The robot's skirt is two thin half shells that meet at seams on its left and right. Between the ends the edges can spring apart, so one edge of each seam carries tongues. Design the piece that receives them on the other edge.

Datum: the robot's axis, the floor, and the seam plane y = 0. The shell is 3 mm ABS, its edge 0.2 mm short of the seam plane; outer radius 138.5 mm at 400 mm height, 145 at 456, 153.5 at 512, 162 at 565, 166 at 615 and 163 at 660. The tongues are upright, 4 mm thick and 20 mm tall, and reach 9 mm past the seam plane. Their middles lie at radii 127, 142 and 153 mm, at heights 410, 520 and 630 mm.

A half is pushed in level, then drops 6 mm on to its pegs. Only hand pressure acts on the seam. 400 a year.

The shell's edge curves in and out over its height, so a piece bonded along it must follow that curve. Nylon powder printing does this without a tool. The rail is a 3 mm strip, 22 mm wide and 248 mm tall, set off from the shell by 0.15 mm for glue. It also stiffens the thin edge between the locks.

At each tongue the strip grows into a block 20 mm tall and 14 mm deep, with an upright groove. The groove is 4.4 mm wide, 0.2 mm free on each side of the tongue, which keeps the two skins flush. It reaches 10 mm past the seam plane, so the tongue's tip has 1 mm to spare, and about 4 mm of block stays behind it.

The half has to drop 6 mm after the tongues are in. The grooves are therefore open at top and bottom; closed ends would stop the half above its pegs.

CAD program (build123d, mm):

```python
"""Skirt groove rail."""

import functools
from build123d import *

SHELL_WALL = 3  # formed ABS covers, drawn from sheet of 4.75 or 5 mm
SEAM = 0.2  # each side of a parting
BOND = 0.15  # glue line
SLOT_Z1 = 281
SKIRT_TOP = 768
SKIRT_LINE = [(137.5, SLOT_Z1), (136.5, 345), (138.5, 400), (145, 456), (153.5, 512), (162, 565), (166, 615), (163, 660), (155, 690), (142, 718), (122, 744), (96, SKIRT_TOP)]
SEAM_RAIL, SEAM_LOCKS = (22, 396, 644), [(127, 410), (142, 520), (153, 630)]  # inside each edge of the skirt: width and ends; radius and height of its tongues
SEAM_BLOCK, SEAM_TONGUE, TONGUE_PLAY = (6, 14, 20), (4, 9), 0.2  # inward from the tongue's middle, depth, height; thickness and reach
FAR = 700


def inset_line(points, wall, past=0):
    """Points of a rising outline (radius, height), moved in by wall and run on past both ends."""
    curve = Edge.make_spline([Vector(*p) for p in points])
    spots = [(curve @ (k / 24), curve % (k / 24)) for k in range(25)]
    out = [p + Vector(-t.Y, t.X) * wall for p, t in spots]
    if past:
        out = [out[0] - spots[0][1] * past, *out, out[-1] + spots[-1][1] * past]
    return [(p.X, p.Y) for p in out]


def turned_form(points, wall=0.0, low=None, high=None, edge=0.0):
    """The round body inside an outline, between two heights; edge rounds its upper rim."""
    line = inset_line(points, wall, past=12)
    low, high = points[0][1] if low is None else low, points[-1][1] if high is None else high
    with BuildPart() as form:
        with BuildSketch(Plane.YZ) as half:
            with BuildLine():
                Spline(*line)
                Polyline(line[-1], (0, line[-1][1]), (0, line[0][1]), line[0])
            make_face()
            with Locations((0, (low + high) / 2)):
                Rectangle(2 * FAR, high - low, mode=Mode.INTERSECT)
            if edge:
                fillet(half.vertices().group_by(Axis.Y)[-1].sort_by(Axis.X)[-1], edge)
        revolve(axis=Axis.Z)
    return form.part.rotate(Axis.Z, 90).solid()


@functools.cache
def skirt_form(wall=0.0, past=0):
    return turned_form(SKIRT_LINE, wall, SLOT_Z1 + SEAM - past, SKIRT_TOP + past)


def seam_rail(side):
    """Bonded along one edge of a skirt half. Tongues and grooves stand upright, so that the half can drop on to its pegs while they are engaged."""
    (width, low, high), (inward, depth, tall) = SEAM_RAIL, SEAM_BLOCK
    with BuildPart() as rail:
        with Locations((side * FAR / 2, -SEAM, low)):
            Box(FAR, width, high - low, align=(Align.CENTER, Align.MAX, Align.MIN))
        add(skirt_form(2 * SHELL_WALL + BOND), mode=Mode.SUBTRACT)
        with Locations(*[(side * r, -SEAM, z) for r, z in SEAM_LOCKS]), Locations((side * (width - inward) / 2, 0, 0)):
            Box(width + inward, depth, tall, align=(Align.CENTER, Align.MAX, Align.CENTER))
        add(skirt_form(SHELL_WALL + BOND), mode=Mode.INTERSECT)
    return rail.part


t, reach = SEAM_TONGUE
with BuildPart() as rail:
    add(seam_rail(-1))
    with Locations(*[(-r, 0, z) for r, z in SEAM_LOCKS]):
        Box(t + 2 * TONGUE_PLAY, 2 * reach + 2, SEAM_BLOCK[2], mode=Mode.SUBTRACT)

result = rail.part
```
